The lowest piece of a micro servo's case houses the circuit board and takes the four screws that clamp the whole case together. Work from the middle of the base, z up, in mm.

The case above it starts at z 8.8, is 23 × 12 with R0.7 corners, and has two locating lips, 10.34 apart over their outsides and 0.8 deep, between x 0.5 and 9. The board with its film is 21 × 10 × 0.9, with R4 corners. A motor, Ø12 at x -4.94, reaches down to z 3.4, and its tags to z 2.8. M1.4 screws at ±10.4, ±4.9 come from above and end at z 7.0. At the +x end a rubber grommet needs an opening 4.8 wide from z 6.0 to the joint. Its inner flange is 6.8 wide, lies between x 9.4 and 10.7, and reaches down to z 5.0. The servo runs warm and vibrates. Quantity: 20,000 a year.

Threads this small have to hold under vibration and the motor's heat has to get out, so the cup is milled from 6061-T6: hollowed and tapped from the rim, then turned over and faced.

The room is 21.4 × 10.4 mm over a 0.9 mm floor, which leaves the board 0.2 mm a side. Its 4.2 mm corners leave metal for the screws, about 0.6 mm between thread and room. The threads are 2.5 mm deep in 3.3 mm holes, so the screws engage 1.8 mm, or 1.3 diameters, without bottoming.

The motor is wider than the room. Its 12.1 mm bore therefore cuts into the side walls and ends in a ledge at z 3.3, just under the motor. Where the bore would break out of the 12 mm body I cut a square-cornered window 3.6 mm wide.

The end wall, 0.8 mm thick, is notched for the grommet. A slot 1.5 mm wide behind it makes room for the inner flange where the corners curve in.

The part in CadQuery (millimetres):

```python
"""Bottom cup."""

import math
import cadquery as cq

CASE_L = 23
CASE_W = 12
CORNER_R = 0.7
LOWER_SEAM = 8.8
EDGE = 0.2
SEAM_EDGE = 0.1
SCREW_PITCH_X, SCREW_PITCH_Y = 20.8, 9.8
WINDOW_W = 3.6
WINDOW_FOOT = 3.3
CUP_ROOM, CUP_FLOOR = (21.4, 10.4, 4.2), 0.9
SCREW_D = 1.4
TAP_DRILL = 1.1
THREAD_DEPTH, DRILL_DEPTH = 2.5, 3.3
MODULE = 0.3
PRESSURE_ANGLE = 20


def involute(angle):
    return math.tan(angle) - angle


def centres(small, large):
    """Working centre distance of two shifted gears."""
    (small_teeth, small_shift), (large_teeth, large_shift) = small, large
    teeth, pressure = small_teeth + large_teeth, math.radians(PRESSURE_ANGLE)
    working, goal = pressure, involute(pressure) + 2 * math.tan(pressure) * (small_shift + large_shift) / teeth
    for _ in range(6):
        working -= (involute(working) - goal) / math.tan(working) ** 2
    return MODULE * teeth / 2 * math.cos(pressure) / math.cos(working)


# gears: teeth, shift
MOTOR_PINION, FIRST_WHEEL = (7, 0.55), (25, -0.55)
THIRD_PINION, OUTPUT_GEAR = (9, 0.7), (31, -0.2)
OUTPUT_X = 6
CENTRE_X = OUTPUT_X - centres(THIRD_PINION, OUTPUT_GEAR)
MOTOR_X = CENTRE_X - centres(MOTOR_PINION, FIRST_WHEEL)
GAP = 0.1
MOTOR_BORE = 12.1
NECK_W, NECK_H, NECK_L = 4.8, 2.8, (CASE_L - CUP_ROOM[0]) / 2
KEEPER = 1
KEEPER_SLOT = (7.4, 1.5)
KEEPER_SLOT_X = CASE_L / 2 - NECK_L - KEEPER_SLOT[1] / 2
SCREWS = [(sx * SCREW_PITCH_X / 2, sy * SCREW_PITCH_Y / 2) for sx, sy in ((-1, -1), (1, -1), (1, 1), (-1, 1))]


def level(z):
    return cq.Workplane("XY", origin=(0, 0, z))


cup = (
    level(0)
    .rect(CASE_L, CASE_W)
    .extrude(LOWER_SEAM)
    .edges("|Z")
    .fillet(CORNER_R)
    .faces("<Z")
    .chamfer(EDGE)
    .faces(">Z")
    .chamfer(SEAM_EDGE)
)
room_l, room_w, room_r = CUP_ROOM
cup = cup.cut(level(CUP_FLOOR).rect(room_l, room_w).extrude(LOWER_SEAM).edges("|Z").fillet(room_r))

# motor bore and windows, down to the ledge under the motor
cup = cup.cut(level(WINDOW_FOOT).moveTo(MOTOR_X, 0).circle(MOTOR_BORE / 2).extrude(LOWER_SEAM))
cup = cup.cut(level(WINDOW_FOOT).moveTo(MOTOR_X, 0).rect(WINDOW_W, 2 * CASE_W).extrude(LOWER_SEAM))

# notch for the grommet's neck, slot for its inner flange
cup = cup.cut(
    level(LOWER_SEAM - NECK_H).moveTo(CASE_L / 2 - NECK_L, 0).rect(3 * NECK_L, NECK_W).extrude(NECK_H)
)
cup = cup.cut(
    level(LOWER_SEAM).moveTo(KEEPER_SLOT_X, 0).slot2D(*KEEPER_SLOT, 90).extrude(-(NECK_H + KEEPER + GAP))
)

for diameter, depth in ((SCREW_D, THREAD_DEPTH), (TAP_DRILL, DRILL_DEPTH)):
    cup = cup.cut(level(LOWER_SEAM).pushPoints(SCREWS).circle(diameter / 2).extrude(-depth))

result = cup
```
